- Upper case layer of a small servo: covers the gears, carries the output bearing and mounts the servo.
- Datum: centre of the lower seam, z up, mm. The layer below is 23 x 12, R0.8.
- Ball bearing 7 x 2 on x 6, z 9.1 to 11.1, with 0.1 upward float. Inner ring 4.9 across. Load 156 N.
- Gear pin, 1 across, on x 0.65, ending at z 10.8. Load 57 N. Gears on it are up to 8.4 across and reach z 7.5.
- Second gear on x 6: its wheel is 8.9 across, z 1.3 to 2.4.
- Output wheel 8.54 across, up to z 7.3. Its lug, radius 4.45 and 26 degrees wide, reaches z 9.0 and must stop 100 degrees each way from +x, at 75 N.
- Gear deck below z 0, to be held down. Its lips measure 20.98 x 9.98 outside, 0.8 high.
- Four thread-forming 1.4 screws at (±10.1, ±4.6), reaching z 3.8.
- Tray: cut-out 23.5 x 12.5, 1.7 screws on 28 x 7.
- Horn hub 6.9 across, underside z 12.4.
- Damp air; 30,000 yearly.

The bearing and pin seats set the last gear mesh, so they must not move in damp air. PBT-GF30 takes up next to no water, and one core forms both seats. The bearing seat is 7.01 across for a slide fit. A tower 10.5 across at its foot leaves about 1.7 round it. The opening above is 5.3, so the shoulder touches only the outer ring.

The pin gets a blind seat 1.0 across, up to z 11, in a lobe beside the tower.

The stop is a wall from z 7.6 up to the ceiling, open over 226 degrees: twice 100 plus the lug's 26. At 75 N on about 0.9 x 1.4 mm it sees 60 MPa.

Ribs at x -4.5 and 3.3 come down to the seam and hold the deck in place. Screw bosses of R1.55 have 1.2 pilots. The tabs are 2.5 thick and 33 over both, with four 2 mm holes.

CAD program (build123d, mm):

```python
"""Top case."""

import math
from build123d import *

LENGTH, WIDTH, CORNER_R = 23, 12, 0.8
TOP_H = 10.4
WALL, DRAFT, LEAD_IN, INSIDE_R = 1, 0.5, 0.3, 0.3
ROOM_L, ROOM_W = LENGTH - 2 * WALL, WIDTH - 2 * WALL
SCREW_X, SCREW_Y = 10.1, 4.6
SCREW_HOLE_D, PILOT_D, PILOT_DEPTH, BOSS_R = 1.6, 1.2, 7.6, 1.55
SCREWS = [(i * SCREW_X, j * SCREW_Y) for i in (1, -1) for j in (1, -1)]
OUTPUT_X, CENTRES = 6, 5.35
PIN_X = OUTPUT_X - CENTRES
PIN_D = 1
WHEEL_1_B, WHEEL_2_B, WHEEL_3_B, WHEEL_4_B = 0.8, 1.1, 1.5, 2.7  # face widths
THRUST_H = 0.2
END_FLOAT, WHEEL_GAP = 0.1, 0.2
GEAR_1_Z = THRUST_H
GEAR_2_Z = GEAR_1_Z + WHEEL_1_B + END_FLOAT + WHEEL_GAP
GEAR_3_Z = GEAR_2_Z + WHEEL_2_B + 2 * END_FLOAT + WHEEL_GAP
OUTPUT_Z = GEAR_3_Z + WHEEL_3_B + END_FLOAT + WHEEL_GAP
STOP_Z = OUTPUT_Z + WHEEL_4_B + END_FLOAT + WHEEL_GAP  # underside of the stop wall and of the pin's seat in the top case
STOP_ANGLE = 100
TAB_SPAN, TAB_W, TAB_Z, TAB_T, TAB_R = 33, 11.4, 3.1, 2.5, 0.8
MOUNT_X, MOUNT_Y, MOUNT_D, SLOT_W = 28, 7, 2, 2  # hole pattern of a micro servo tray, for 1.7 mm tapping screws
END_H, LONG_SLOPE_X, SHORT_SLOPE_X = 8.8, -4.5, 8.4
EDGE_R, SOFT_R = 0.4, 0.2
PAD_X, PAD_W, PAD_R, PAD_EDGE_R, PAD_DRAFT = -10, 10.3, 0.5, 0.3, 18
TOWER_D, TOWER_H, TOWER_RIM_R, TOWER_DRAFT, FOOT_R = 10.7, 12, 1, 2, 0.25
LOBE_D, LOBE_H, PIP_D, PIP_H = 6.1, 11.8, 2.8, 12.3
ROOF = 1.2
CEILING = TOP_H - ROOF
RIB_XS, RIB_T, RIB_Y = (-4.5, 3.3), 0.9, 4.1  # ribs that hold the deck down
PIN_BOSS_D, PIN_SEAT_TOP = 2.6, 11
LUG_ROOM_D, STOP_WALL_D, STOP_WALL_BORE, TOWER_BORE = 9.3, 9.6, 7.1, 5.3
BEARING_D = 7
BEARING_B = 2
SEAT_PLAY = 0.01
LUG_ANGLE = 26
BELOW = (Align.CENTER, Align.CENTER, Align.MAX)
ABOVE = (Align.CENTER, Align.CENTER, Align.MIN)


def polar(radius, degrees):
    return radius * math.cos(math.radians(degrees)), radius * math.sin(math.radians(degrees))


def lean(height, degrees=DRAFT):
    """How far a drafted wall leans over a height."""
    return height * math.tan(math.radians(degrees))


def sector(radius, half_angle):
    """A slice of a disc, to both sides of +X."""
    with BuildSketch() as outline:
        with BuildLine():
            ThreePointArc(polar(radius, -half_angle), (radius, 0), polar(radius, half_angle))
            Polyline(polar(radius, half_angle), (0, 0), polar(radius, -half_angle))
        make_face()
    return outline.sketch


def roof_outline(drop=0):
    """All that lies above the top case's deck and its two slopes, seen from the side."""
    end = LENGTH / 2
    line = [(-end, END_H), (LONG_SLOPE_X, TOP_H), (SHORT_SLOPE_X, TOP_H), (end, END_H)]
    with BuildSketch(Plane.XZ) as outline:
        Polygon(*[(x, z - drop) for x, z in line], (end, PIP_H), (-end, PIP_H), align=None)
    return outline.sketch


def roof_rim(shell, eaves):
    """The edges between a roof and its walls."""
    creases = shell.edges().filter_by(Axis.Y).group_by(Axis.Z)[-1]
    return [e for e in shell.edges() if e.bounding_box().min.Z > eaves - SOFT_R and e not in creases]


def foot_outline(radius):
    """The section of the blend between the top case's deck and a round wall that stands on it; its ends lie just inside both."""
    sunk = FOOT_R / 10
    toe, top = (radius + FOOT_R, TOP_H - sunk), (radius - sunk, TOP_H + FOOT_R)
    with BuildSketch(Plane.XZ) as outline:
        with BuildLine():
            RadiusArc(toe, top, 1.2 * FOOT_R)
            Polyline(top, (0, top[1]), (0, toe[1]), toe)
        make_face()
    return outline.sketch


def make_top_skin():
    """The outside of the top case: shell, label pad, tabs, and tower, lobe and pip with the blends at their feet."""
    with BuildPart() as pad:
        foot = lean(TOP_H - END_H, PAD_DRAFT)
        with BuildSketch(Plane.XY.offset(END_H)):
            with Locations((PAD_X - foot, 0)):
                RectangleRounded(-PAD_X, PAD_W + 2 * foot, PAD_R + foot, align=(Align.MIN, Align.CENTER))
        extrude(amount=TOP_H - END_H, taper=PAD_DRAFT)
        fillet(pad.edges().group_by(Axis.Z)[-1], PAD_EDGE_R)
    with BuildPart() as tabs:
        with BuildSketch(Plane.XY.offset(TAB_Z)):
            RectangleRounded(TAB_SPAN, TAB_W, TAB_R)
            with GridLocations(TAB_SPAN, 0, 2, 1):
                SlotCenterToCenter(TAB_SPAN - MOUNT_X, SLOT_W, mode=Mode.SUBTRACT)
        extrude(amount=TAB_T, taper=DRAFT)
        fillet([e for e in tabs.edges() if e.bounding_box().size.Z > TAB_T / 2 and abs(e.center().X) > TAB_SPAN / 2 - 0.1 and abs(e.center().Y) < SLOT_W], EDGE_R)
        fillet(tabs.edges().group_by(Axis.Z)[-1], SOFT_R)
        with Locations((0, 0, TAB_Z + TAB_T)), GridLocations(MOUNT_X, MOUNT_Y, 2, 2):
            Hole(MOUNT_D / 2)
    with BuildPart() as tower:
        with BuildSketch(Plane.XY.offset(STOP_Z)):
            with Locations((OUTPUT_X, 0)):
                Circle(TOWER_D / 2)
        extrude(amount=TOWER_H - STOP_Z, taper=TOWER_DRAFT)
        fillet(tower.edges().group_by(Axis.Z)[-1], TOWER_RIM_R)
    with BuildPart() as lobe:
        with BuildSketch(Plane.XY.offset(CEILING)):
            with Locations((PIN_X, 0)):
                Circle(LOBE_D / 2)
        extrude(amount=LOBE_H - CEILING, taper=DRAFT)
        fillet(lobe.edges().group_by(Axis.Z)[-1], SOFT_R)
        with Locations((PIN_X, 0, LOBE_H)):
            Cylinder(PIP_D / 2, PIP_H - LOBE_H, align=ABOVE)
        fillet(lobe.edges().group_by(Axis.Z)[-1], SOFT_R)
    with BuildPart() as feet:
        for x, radius in ((OUTPUT_X, TOWER_D / 2 - lean(TOP_H - STOP_Z, TOWER_DRAFT)), (PIN_X, LOBE_D / 2 - lean(ROOF))):
            revolve(Pos(x, 0) * foot_outline(radius), Axis((x, 0, 0), (0, 0, 1)))
        split(bisect_by=Plane.YZ.offset(SHORT_SLOPE_X - FOOT_R), keep=Keep.BOTTOM)
    with BuildPart() as skin:
        with BuildSketch(Plane.XY.offset(TAB_Z)) as plan:
            RectangleRounded(LENGTH, WIDTH, CORNER_R)
        extrude(amount=LOBE_H - TAB_Z, taper=DRAFT)
        extrude(plan.sketch, amount=-TAB_Z, taper=DRAFT)
        extrude(roof_outline(), amount=WIDTH, both=True, mode=Mode.SUBTRACT)
        fillet(roof_rim(skin, END_H), EDGE_R)
        add([pad.part, tabs.part, tower.part, lobe.part, feet.part])
    return skin.part


with BuildPart() as room:
    with BuildSketch():
        RectangleRounded(ROOM_L, ROOM_W, CORNER_R)
    extrude(amount=TOP_H, taper=DRAFT)
    extrude(roof_outline(ROOF), amount=WIDTH, both=True, mode=Mode.SUBTRACT)
    fillet(roof_rim(room, END_H - ROOF), INSIDE_R)
    # Hollow under the label pad, and room for the second gear and the stop lug
    with Locations(((PAD_X + WALL + LONG_SLOPE_X) / 2, 0, CEILING)):
        Box(LONG_SLOPE_X - PAD_X - WALL, 2 * RIB_Y, CEILING - STOP_Z + ROOF, align=BELOW)
    with Locations((OUTPUT_X, 0)):
        Cone(LUG_ROOM_D / 2, LUG_ROOM_D / 2 - lean(CEILING), CEILING, align=ABOVE)
    # Screw bosses and ribs, standing on the roof
    with BuildSketch():
        with Locations(*SCREWS):
            Circle(BOSS_R)
        with Locations(*[(x, side * ROOM_W / 2) for x in RIB_XS for side in (1, -1)]):
            Rectangle(RIB_T, ROOM_W - 2 * RIB_Y)
    extrude(amount=TOP_H, taper=-DRAFT, mode=Mode.SUBTRACT)
    # The stop wall runs from side to side round the bearing, and takes in the pin's boss
    with BuildSketch(Plane.XY.offset(STOP_Z)):
        with Locations((RIB_XS[1], 0)):
            Rectangle(OUTPUT_X - RIB_XS[1], WIDTH, align=(Align.MIN, Align.CENTER))
        with Locations((PIN_X, 0)):
            Circle(PIN_BOSS_D / 2)
        with Locations((OUTPUT_X, 0)):
            Circle(STOP_WALL_D / 2)
            add(sector(WIDTH, STOP_ANGLE + LUG_ANGLE / 2), mode=Mode.SUBTRACT)
            Circle(STOP_WALL_BORE / 2, mode=Mode.SUBTRACT)
    extrude(amount=TOP_H - STOP_Z, mode=Mode.SUBTRACT)
    # The bearing's way in: a lead-in on the stop wall and one on its seat; then its shoulder, and the shaft's way out
    way_r, seat_r = STOP_WALL_BORE / 2, (BEARING_D + SEAT_PLAY) / 2
    with Locations((OUTPUT_X, 0, STOP_Z)):
        Cone(way_r + LEAD_IN, way_r, LEAD_IN, align=ABOVE)
    with BuildSketch(Plane.XZ):
        with Locations((OUTPUT_X, CEILING)):
            Polygon((0, 0), (way_r, 0), (seat_r, SOFT_R), (seat_r, BEARING_B), (TOWER_BORE / 2, BEARING_B), (TOWER_BORE / 2, TOP_H), (0, TOP_H), align=None)
    revolve(axis=Axis((OUTPUT_X, 0, 0), (0, 0, 1)))
with BuildPart() as case:
    add(make_top_skin())
    add(room.part, mode=Mode.SUBTRACT)
    with Locations((PIN_X, 0, STOP_Z)):
        Cylinder(PIN_D / 2, PIN_SEAT_TOP - STOP_Z, align=ABOVE, mode=Mode.SUBTRACT)
        Cone(PIN_D / 2 + LEAD_IN, PIN_D / 2, LEAD_IN, align=ABOVE, mode=Mode.SUBTRACT)
    with Locations(*SCREWS):
        Cylinder(PILOT_D / 2, PILOT_DEPTH, align=ABOVE, mode=Mode.SUBTRACT)
        Cone(SCREW_HOLE_D / 2, PILOT_D / 2, LEAD_IN, align=ABOVE, mode=Mode.SUBTRACT)

result = case.part
```
